- Supports the free end of an eccentric on a gearmotor's shaft, which would be overloaded alone.
- Datum: shaft axis, and the front face of a steel shoe that moves with the motor; distances run forward from that face.
- Shoe: two M4 threads, 45.5 mm to one side of the axis and 7 mm above and below it.
- Bearing on the eccentric's journal: 6801, 21 mm outside, 5 mm wide, its middle 14.55 mm forward. It must not be clamped along the shaft.
- The eccentric sweeps a 39.5 mm radius about the axis, up to 10.4 mm forward.
- A fixed plate lies 11.15 to 15.15 mm forward. Its window is 28.6 mm high and lets this part slide 11.5 mm each way.
- An angle sensor board stands 3 mm in front, its chip on the axis, with M2 screws 14 mm to the shoe-thread side and 6 mm above and below.
- Load: 156 N toward the threads, each breath; 235 N at most.
- Build rate: 100 a year.

The bearing seat must stand square to the foot, so the bracket is milled from one piece of aluminium, with foot, seat and holes cut in one set-up.

It is an L. A foot, 9 mm thick, begins 41 mm from the axis, 1.5 mm outside the eccentric's sweep. A web, 6.5 mm thick, reaches back over the axis and clears the eccentric's face by 0.9 mm. It is 28 mm high, to slide in the fixed plate's window.

The seat is a plain through bore of 21.02 mm. The 5 mm bearing floats in it with 0.75 mm on each side, so nothing loads it along the shaft.

The 156 N acts 14.55 mm above the shoe: 6 x 156 x 14.55 / (28 x 9²) = 6 MPa in the foot, so it is stiff rather than merely strong enough.

The two M4 screws pass 4.5 mm holes. That slack lets the bearing centre the bracket on the shaft before they are tightened. The web also has a 21 x 16 mm window.

CAD program (CadQuery, mm):

```python
"""Outrigger. A bracket that reaches round the eccentric and carries its outer end. z = 0 is the bracket's own front face, on the motor's axis and 17.8 forward of the shoe; z runs back to the shoe, x toward its threads."""

import cadquery as cq

M4_CLEAR = 4.5
END_BEARING = (12, 14.9, 21, 5)  # 6801
BEARING_PLAY = 0.02
SEAT_LEAD_IN = 0.5
OUTRIGGER_T, OUTRIGGER_H, OUTRIGGER_L, OUTRIGGER_FOOT, OUTRIGGER_REACH = 6.5, 28, 50, 9, 17.8
OUTRIGGER_WINDOW_AT, OUTRIGGER_WINDOW = 28.5, (21, 16, 6.5)
OUTRIGGER_SCREWS = [(OUTRIGGER_L - OUTRIGGER_FOOT / 2, z) for z in (-7, 7)]
ENCODER_SCREWS = ((-14, -6), (-14, 6))


def outrigger_blank():
    """Round about the motor's axis, square at the far end."""
    half = OUTRIGGER_H / 2
    return (
        cq.Workplane("XY")
        .moveTo(0, -half)
        .lineTo(OUTRIGGER_L, -half)
        .lineTo(OUTRIGGER_L, half)
        .lineTo(0, half)
        .threePointArc((-half, 0), (0, -half))
        .close()
        .extrude(OUTRIGGER_REACH)
        .edges("|Z and >X")
        .fillet(2)
    )


seat = (END_BEARING[2] + BEARING_PLAY) / 2
back = cq.Workplane("XY", origin=(0, 0, OUTRIGGER_REACH))

window_length, window_width, window_radius = OUTRIGGER_WINDOW
window = (
    cq.Workplane("XY")
    .center(OUTRIGGER_WINDOW_AT, 0)
    .rect(window_length, window_width)
    .extrude(OUTRIGGER_REACH)
    .edges("|Z")
    .fillet(window_radius)
)
clearance = (
    cq.Workplane("XY")
    .box(2 * OUTRIGGER_L, 2 * OUTRIGGER_H, OUTRIGGER_H, centered=(False, True, False))
    .translate((OUTRIGGER_L - OUTRIGGER_FOOT - 2 * OUTRIGGER_L, 0, OUTRIGGER_T))
)

result = (
    outrigger_blank()
    .cut(window)
    .cut(clearance)
    .copyWorkplane(back)
    .pushPoints([(0, 0)])
    .hole(2 * seat)
    .edges("%CIRCLE")
    .filter(lambda e: abs(e.radius() - seat) < 0.01 and abs(e.Center().z - OUTRIGGER_T) < 0.01)
    .chamfer(SEAT_LEAD_IN)
    .copyWorkplane(back)
    .pushPoints(OUTRIGGER_SCREWS)
    .hole(M4_CLEAR)
    .copyWorkplane(back)
    .pushPoints([(-x, y) for x, y in ENCODER_SCREWS])
    .hole(2)  # M2
)
```
